The elevon servo of a small drone is fitted from above into a pocket in the left wing. The pocket needs a removable cover that restores the wing's upper surface.

Datum is the middle of the recess, x forward, y outboard along the hinge line. The recess is 58.6 mm square with 5.3 mm corners. Its flat floor lies about 3.5 mm below the wing surface in the middle and about 2.5 mm at the front and rear. The floor has an opening for the servo and four 1.7 mm pilot holes at x ±24, y ±24, for 2.2 mm tapping screws with 4.2 mm heads.

The servo's arm, 1.6 mm thick and up to 6 mm wide, comes up at x 8, y 15. It swings 32.5° each way fore and aft about an axis some 8 mm below the floor. Only air loads and drizzle act on the cover. We need 30 a year.

The top has to follow a curved, tapering wing, which rules out flat sheet. Sintered PA12 gives that surface directly and matches the wing around it.

The cover is 58 mm square with 5 mm corners, so it has 0.3 mm clearance all round. The underside is flat and sits on the recess floor. The top is the wing's own surface, which makes the cover a few millimetres thick. That is stiff enough without ribs.

A slot 30 × 6 mm lets the arm through. At the wing surface, some 11 mm above its axis, the arm moves 11 × tan 32.5° = 7 mm each way, plus about 3 mm for half its width. The slot's 15 mm half length clears that, with 2.2 mm on each side of the arm.

The four screw holes are 2.4 mm. Each has a 4.8 mm counterbore that leaves 1.2 mm under the head, so the heads are sunk into the cover. Where the wing gets thinner, the two outboard heads still stand out by up to 1 mm.

CAD program (CadQuery, mm):

```python
"""Left servo cover, drawn in its place on the aircraft: x forward, y to the left, z up.

The middle of the recess floor lies at about (-168, 511, 132). The brief's x and y are turned 14 degrees to the left there, and x rises 3.5 degrees to the front.
"""

import math
import cadquery as cq

WING_TOP, WING_BOTTOM = (1, (18, 24, 17, 10, 6)), (1, (10, 9.5, 8.5, 10, 7))  # reflexed, 11% thick
WING_Z, TRAILING_EDGE = 122, 1.2
KINK_Y, TIP_Y = 300, 635
KINK_ROW = (KINK_Y, 22, -254, 0, 0, 21, 10)
TIP_ROW = (TIP_Y, -140, -310, -3, 3, 12, 6)  # 2 degrees of washout
NOTCH_Y = (327, 629)
HINGE_X = (-182, -257)
HORN_Y = 190
SERVO_X = 66
COVER_X, COVER_Y, COVER_SEAT, COVER_RIM = (29, 87), (146, 204), (7, 10.5), 5


def ordinate(shape, u):
    power, weights = shape
    return math.sqrt(u) * (1 - u) ** power * sum(w * math.comb(4, k) * u**k * (1 - u) ** (4 - k) for k, w in enumerate(weights))


def fullest(shape):
    return max(ordinate(shape, k / 200) for k in range(201))


def height(row, u, side):
    """The upper (1) or lower (-1) surface above WING_Z, at u of the row's chord."""
    nose, tail, over, under = row[3:]
    wing, size = (WING_TOP, over) if side > 0 else (WING_BOTTOM, under)
    half = size * ordinate(wing, u) / fullest(wing)
    return nose + (tail - nose) * u + side * (half + u * TRAILING_EDGE / 2)


def between(a, b, t):
    return tuple(p + (q - p) * t for p, q in zip(a, b))


def skin_z(x, y, side):
    """The height of the skin over a point of the plan."""
    row = between(KINK_ROW, TIP_ROW, (y - KINK_Y) / (TIP_Y - KINK_Y))
    return WING_Z + height(row, (row[1] - x) / (row[1] - row[2]), side)


def camber_z(x, y):
    return (skin_z(x, y, 1) + skin_z(x, y, -1)) / 2


def spaced(turn):
    """Stations along a chord, close at the nose and again toward the tail."""
    sweep = 0.85 * math.pi
    return (1 - math.cos(sweep * turn)) / (1 - math.cos(sweep))


def surface(row, turn):
    """A point of a row's section; turn runs from -1 (tail, below) over the nose to 1."""
    u = spaced(turn)
    return cq.Vector(row[1] + (row[2] - row[1]) * u, row[0], WING_Z + height(row, u, 1 if turn > 0 else -1))


def section(row):
    """The row's outline."""
    points = [surface(row, n / 14) for n in range(-14, 15)]
    skin = cq.Edge.makeSpline(points, parameters=list(range(len(points))))
    # lower and upper skin part at the leading edge
    return cq.Wire.assembleEdges([skin.trim(0, 14), skin.trim(14, 28), cq.Edge.makeLine(points[-1], points[0])])


def seat_plane(seat):
    """The plane of a seat, from its two ends as (x, z); its origin lies over x = 0."""
    (x0, z0), (x1, z1) = seat
    slope = (z1 - z0) / (x1 - x0)
    return cq.Plane(origin=(0, 0, z0 - slope * x0), xDir=(1, 0, slope), normal=(-slope, 0, 1))


HINGE_ENDS = [cq.Vector(x, y, camber_z(x, y)) for x, y in zip(HINGE_X, NOTCH_Y)]
HINGE_WAY = (HINGE_ENDS[1] - HINGE_ENDS[0]).normalized()
HINGE_ACROSS = HINGE_WAY.cross(cq.Vector(0, 0, 1))
HINGE = cq.Location(cq.Plane(origin=HINGE_ENDS[0], xDir=HINGE_ACROSS, normal=HINGE_ACROSS.cross(HINGE_WAY)))
COVER_MID, COVER_SIZE = (sum(COVER_X) / 2, sum(COVER_Y) / 2), (COVER_X[1] - COVER_X[0], COVER_Y[1] - COVER_Y[0])
COVER = cq.Plane(HINGE * cq.Location(seat_plane(tuple(zip(COVER_X, COVER_SEAT)))) * cq.Location((*COVER_MID, 0)))
COVER_SCREWS = (COVER_SIZE[0] - 2 * COVER_RIM, COVER_SIZE[1] - 2 * COVER_RIM, 2, 2)
COVER_FLOOR = 1.2


def make_left_servo_cover():
    wing = cq.Solid.makeLoft([section(KINK_ROW), section(TIP_ROW)], True)
    outline = cq.Sketch().rect(*COVER_SIZE).vertices().fillet(COVER_RIM)
    # slot for the servo arm
    slot = (
        cq.Workplane(COVER)
        .center(SERVO_X - COVER_MID[0], HORN_Y - COVER_MID[1])
        .slot2D(30, 6)
        .extrude(10, both=True)
    )
    screw_floor = cq.Workplane(COVER).workplane(offset=COVER_FLOOR)
    heads = screw_floor.rarray(*COVER_SCREWS).circle(2.4).extrude(10)
    shanks = screw_floor.rarray(*COVER_SCREWS).circle(1.2).extrude(5, both=True)
    return (
        cq.Workplane(COVER)
        .placeSketch(outline)
        .extrude(20)
        .intersect(cq.Workplane(obj=wing))
        .cut(slot)
        .cut(heads)
        .cut(shanks)
    )


result = make_left_servo_cover()
```
